Needed: 50,000 a year of the upper plate of a test tube rack, which guides ten standing tubes and serves as the handle. Heights are measured down from its top face, lengths from its middle.

- Tubes are 16, 18 and 20 mm across, 28 mm apart in one central row. Their round ends sit centred, the 16 mm one with its ball centre 79.7 mm down. None may lean over 3 degrees.
- Other 20 mm tubes, with lips 22 mm across, are lifted past the front edge on axes 33 mm forward of the row.
- Two end walls, 44 mm wide, have inner faces at ±146 mm and outer faces at ±153 mm. Each has a through slot centred 5.5 mm down, 37 x 4 mm outside, widening inward by 0.5 degree a side. A 0.7 mm step at each narrow end runs 1.4 mm in from the outer face.
- Hand assembly, no loose parts; 15 N pull at each end.
- Lifted by its middle with 7.4 N.
- Steam at 121 °C, bleach, ethanol.
- Tools without side cores.

The hole size follows from the smallest tube. At 23 mm, a 16 mm tube moves 3.5 mm about 79 mm above its ball centre, a lean of 2.6 degrees; 25 mm would exceed 3. Each hole has a rounded mouth and a collar 5 mm deep.

The plate is injection moulded in PP, which stands the steam and cleaning agents, and is drawn along the holes. A solid strip would be heavy and slow to cool, so it is 2.8 mm thick with downturned 3.5 mm rims that stiffen it for lifting. It still bows by several millimetres when lifted full. The rims' lower edges are bevelled 1.4 mm inward, to turn aside a lip coming up from below.

Each end has a hanging shoulder as a stop and a solid tongue 0.08 mm thicker than its slot, which removes vertical play. Two barbed prongs beside the tongue spring behind the steps. They flex sideways, across the mould's draw, so they need no side core.

The model, in CadQuery:

```python
"""Top plate. The rim's lower edge lies on z = 0; all is drafted from the bevel's upper edge."""

from math import radians, tan
import cadquery as cq

PLACES = 10
PITCH = 28
LENGTH = 306
WIDTH = 44  # of top plate and end walls
FRAME_WALL = 2.8  # of the plate between its rims
FLANGE_T = 3.5  # of the rims
DRAFT = 0.5
CORE_DRAFT = 1
EDGE_R = 0.8
MOUTH_R = 1  # of holes
ROOT_R = 0.5  # inside corners
SLOPE = tan(radians(DRAFT))
SOCKET_H = 11
SOCKET_DEPTH = 7
SLOT_W = 37  # at the outer face, where tongue and prongs fill it flush
SLOT_H = 4
SLOT_FLARE = 2 * SOCKET_DEPTH * SLOPE
CATCH_DEPTH = 1.4
SPAN = LENGTH - 2 * SOCKET_DEPTH  # from shoulder to shoulder
SHOULDER_T = 2.5
TONGUE_TIGHT = 0.08  # press fit between the socket's lips, over the tongue's whole width
SLIT_W = 1.1  # between tongue and prong
PRONG_ROOT_T = 1.4
PRONG_TIP_T = 1
PRONG_PLAY = 0.2  # to the socket's cheek and lips, so that it springs freely
BARB = 0.5  # beyond the cheek
BARB_PLAY = 0.1  # behind the catch step
HOLE_D = 23  # takes ISO 4142 test tubes of 16, 18 and 20
TOP_H = 7.5
TOP_PLUG_Z = TOP_H - SOCKET_H / 2
COLLAR_H = 5
COLLAR_T = 1.7
BEVEL = 30  # of the rims' lower edge: turns aside the lip of a tube lifted past it
BEVEL_H = TOP_H - COLLAR_H


def row():
    """The places, centred on the rack's length."""
    return [((i - (PLACES - 1) / 2) * PITCH, 0) for i in range(PLACES)]


def downward(z):
    """A workplane at height z, for features that grow and taper downward."""
    return cq.Workplane(cq.Plane(origin=(0, 0, z), xDir=(-1, 0, 0), normal=(0, 0, -1)))


def plug(parting_z=0):
    """A solid tongue between two tapered snap prongs, along +x from the middle of a shoulder."""
    side = SLOT_W / 2 - PRONG_PLAY
    root, tip = side - PRONG_ROOT_T, side - PRONG_TIP_T
    catch = SOCKET_DEPTH - CATCH_DEPTH + BARB_PLAY
    half = [(SOCKET_DEPTH, tip - SLIT_W), (0, root - SLIT_W),
            (0, root), (SOCKET_DEPTH, tip), (SOCKET_DEPTH, side), (catch, SLOT_W / 2 + BARB), (catch, side),
            (0, side), (0, side + PRONG_ROOT_T), (-SHOULDER_T / 2, side + PRONG_ROOT_T)]
    outline = half + [(x, -y) for x, y in reversed(half)]
    plan = (
        cq.Sketch()
        .polygon(outline + outline[:1])
        .vertices(cq.selectors.BoxSelector((-0.1, -side - 0.1, -1), (0.1, side + 0.1, 1)))
        .fillet(ROOT_R)
    )
    # Tongue and prongs cut to their heights, with the socket's taper
    section = (
        cq.Sketch()
        .rect(root + tip - SLIT_W, SLOT_H + 2 * SLOT_FLARE + TONGUE_TIGHT)
        .rect(WIDTH, SLOT_H + 2 * SLOT_FLARE - 2 * PRONG_PLAY)
        .clean()
    )
    heights = (
        cq.Workplane("YZ", origin=(-SOCKET_DEPTH, 0, 0))
        .placeSketch(section)
        .extrude(2 * SOCKET_DEPTH, taper=DRAFT)
    )
    return (
        cq.Workplane("XY", origin=(0, 0, parting_z))
        .placeSketch(plan)
        .extrude(SLOT_H, taper=DRAFT)
        .mirror("XY", (0, 0, parting_z), union=True)
        .intersect(heights)
    )


# Hollow underside, with a collar round each hole
collars = downward(TOP_H).pushPoints(row()).circle(HOLE_D / 2 + COLLAR_T).extrude(COLLAR_H, taper=CORE_DRAFT)
hollow = (
    cq.Workplane("XY")
    .placeSketch(cq.Sketch().rect(SPAN - 2 * SHOULDER_T, WIDTH - 2 * FLANGE_T).vertices().fillet(EDGE_R))
    .extrude(TOP_H - FRAME_WALL, taper=CORE_DRAFT)
    .cut(collars)
    .faces(">Z").edges().fillet(ROOT_R)
)

holes = (
    cq.Workplane("XY", origin=(0, 0, BEVEL_H))
    .pushPoints(row())
    .circle(HOLE_D / 2)
    .extrude(COLLAR_H, taper=-DRAFT)
)
plate = (
    cq.Workplane("XY", origin=(0, 0, BEVEL_H))
    .rect(SPAN, WIDTH)
    .extrude(COLLAR_H, taper=DRAFT)
    .faces(">Z").edges("|X").fillet(EDGE_R)
    .cut(holes)
    .faces(">Z").edges("%CIRCLE").fillet(MOUTH_R)
)

# Bevelled rims and hanging shoulders
rims = downward(BEVEL_H).rect(SPAN, WIDTH).extrude(BEVEL_H, taper=BEVEL)
shoulders = (
    downward(BEVEL_H)
    .rarray(SPAN - SHOULDER_T, 1, 2, 1)
    .rect(SHOULDER_T, WIDTH)
    .extrude(SOCKET_H - COLLAR_H, taper=DRAFT)
)
plate = (
    plate.union(rims)
    .union(shoulders)
    .faces("<Z").edges().fillet(EDGE_R)
    .cut(hollow)
)

end_plug = plug(BEVEL_H - TOP_PLUG_Z).translate((SPAN / 2, 0, TOP_PLUG_Z))
result = plate.union(end_plug).union(end_plug.rotate((0, 0, 0), (0, 0, 1), 180))
```
